- This part closes the air cylinder of a small vapour valve, backs its spring and limits its lift to 0.5 mm. The lift is set on the finished valve, after its soft seat has bedded in.
- Heights are measured from the valve seat.
- Cylinder, stainless: female M32 × 1 from 45.5 mm to the rim at 52 mm; below 42 mm the bore is 30 mm.
- Piston: its top is at 41 mm when shut, a flat rim from 21.6 to 29.1 mm in diameter.
- Spring: 20 mm outside, 15 mm inside, between 38 and 57 mm, 110 N.
- A lock ring, M32 × 1 and 4 mm thick, goes on above the rim.
- Air at 7.6 bar drives the piston outward with 477 N (0.76 MPa × 628 mm²), at every pulse.
- The space round the spring must breathe.
- We need 80 a year, for use in air.

A fixed stop would carry every error of seat, stem and cylinder into a lift of only 0.5 mm. So the stop is on a thread of 1 mm pitch: the cap is screwed down until it meets the shut piston, then backed off half a turn.

Its skirt ends in a flat ring from 22 to 29 mm in diameter, opposite the piston's rim. Even if all of the 477 N landed on its 280 mm², that would be 1.7 MPa, which aluminium bears at every stroke. The skirt is 29.6 mm across, so it enters the 30 mm bore freely.

A 21 mm pocket centres the spring and backs it with a 3 mm crown. The M32 thread runs on to the top, 8 mm above the rim, and so takes the lock ring.

Two 3 mm holes in the crown take a pin spanner. They lie inside the spring's coils, so they also let the air out.

I turn it from 6061, because a stainless cap could seize in the stainless cylinder while it is being set.

The model, in CadQuery:

```python
"""Valve cap. Sets the lift, once the seat is bedded in: it is screwed down until its skirt meets the shut piston, backed off half a turn
and locked by the ring. Its spanner holes vent the spring's room."""

import cadquery as cq

THREAD = 32
REACH = 6.5
BORE = 30
POCKET = 21
PISTON_TOP = 41
RIM = 52
SPRING_HEAD = 57
STROKE = 0.5
CAP_TOP = 3
SPANNER_HOLE = 3
CAP_HOLES = 11


def cap_skirt():
    """The part of a cap's profile that seats the spring and stops the piston."""
    skirt = PISTON_TOP + STROKE
    return [(POCKET, SPRING_HEAD), (POCKET, skirt + 0.5), (POCKET + 1, skirt), (BORE - 1, skirt),
            (BORE - 0.4, skirt + 0.3)]


start, top = RIM - REACH + 0.5, SPRING_HEAD + CAP_TOP
profile = cap_skirt() + [(BORE - 0.4, start - 1.2), (THREAD, start), (THREAD, top - 0.7), (THREAD - 1.4, top),
                         (0, top), (0, SPRING_HEAD)]

cap = (
    cq.Workplane("XZ")
    .polyline([(d / 2, z) for d, z in profile])
    .close()
    .revolve(360, (0, 0), (0, 1))
    .copyWorkplane(cq.Workplane("XY", origin=(0, 0, top)))
    .pushPoints([(CAP_HOLES / 2, 0), (-CAP_HOLES / 2, 0)])
    .hole(SPANNER_HOLE, CAP_TOP)
)

result = cap
```
